Two scissor blades, each 1.5 mm thick, cross on this pin. Taking the plane where they slide as zero, the upper blade has a 4.0 mm hole and must turn freely, while the lower one has a 3.0 mm hole and must be fast on the pin; on top of the upper blade lies a disc spring, 8 mm outside, 4.2 mm inside and 0.2 mm thick, which gives the wanted 35 N when held at a height of 0.28 mm. There is room 8.6 mm across and out to 3.3 mm on both sides of zero, the pin sees up to 650 N sideways when something hard is nipped near it, hands may be damp, and 500,000 pairs a year must go together with nobody adjusting the joint.

With no adjustment allowed, a length on the pin has to set the spring. A 3.9 mm shank runs 1.78 mm from the underside of the head to a shoulder at zero: 1.5 mm of blade plus 0.28 mm of spring. The shoulder seats on the lower blade, so closing the tail cannot squeeze the upper one.

Soft 304 stainless resists damp and can be cold headed from wire, then rolled over. The 7 mm head covers the spring's inner edge and stays under twice the shank's diameter, which heading allows.

The 3 mm tail is hollow at its end, with a 0.6 mm wall that rolls out to 4.4 mm over the lower blade. The hollow stops 1 mm short of the sliding plane, so the pin is solid where it is sheared: 650 N on 7.07 mm² is 92 MPa, against about 120 MPa at yield. The piece is drawn as set.

The part in CadQuery (millimetres):

```python
"""Rivet. As set: the tail has swelled in the lower blade and is rolled over it, which clamps that blade against the shoulder."""

import cadquery as cq

BLADE_T = 1.5
PIVOT_D, TAIL_D = 4, 3  # the upper blade turns on the rivet's shank, and the lower blade is fast on its tail
PIVOT_PLAY = 0.1
SHANK_D = PIVOT_D - PIVOT_PLAY
HEAD_D, HEAD_H, HEAD_BREAK, NECK_BREAK = 7, 1.2, 0.4, 0.1
DIMPLE_R, DIMPLE_H = 1, 0.5  # in the head, clear of the moulding stub inside the plastic cap that covers it
TAIL_BORE, TAIL_DEPTH = 1.8, 0.5
CLINCH_D, CLINCH_H, CLINCH_R = 4.4, 0.6, 0.4
SPRING_T = 0.2
END_PLAY = 0.08  # the disc presses with 35 N, and is solid once the blades have parted this far
HEAD_Z = BLADE_T + SPRING_T + END_PLAY


def rivet_outline(tail):
    """Half a shoulder rivet as corners (r, z), from the middle of its head round to the floor of its hollow tail."""
    top, floor = HEAD_Z + HEAD_H, TAIL_DEPTH - BLADE_T
    return [(0, top - DIMPLE_H), (DIMPLE_R, top - DIMPLE_H), (DIMPLE_R + DIMPLE_H, top), (HEAD_D / 2 - HEAD_BREAK, top),
            (HEAD_D / 2, top - HEAD_BREAK), (HEAD_D / 2, HEAD_Z), (SHANK_D / 2 + NECK_BREAK, HEAD_Z), (SHANK_D / 2, HEAD_Z - NECK_BREAK),
            (SHANK_D / 2, 0), *tail, (TAIL_BORE / 2, floor), (0, floor)]


end = -BLADE_T - CLINCH_H
tail = [(TAIL_D / 2, 0), (TAIL_D / 2, -BLADE_T), (CLINCH_D / 2, -BLADE_T), (CLINCH_D / 2, end), (TAIL_BORE / 2, end)]
outline = rivet_outline(tail)
half = cq.Sketch().polygon([*outline, outline[0]]).vertices("<Y").fillet(CLINCH_R).reset()
rivet = cq.Workplane("XZ").placeSketch(half).revolve(360, (0, 0, 0), (0, 1, 0))

result = rivet
```
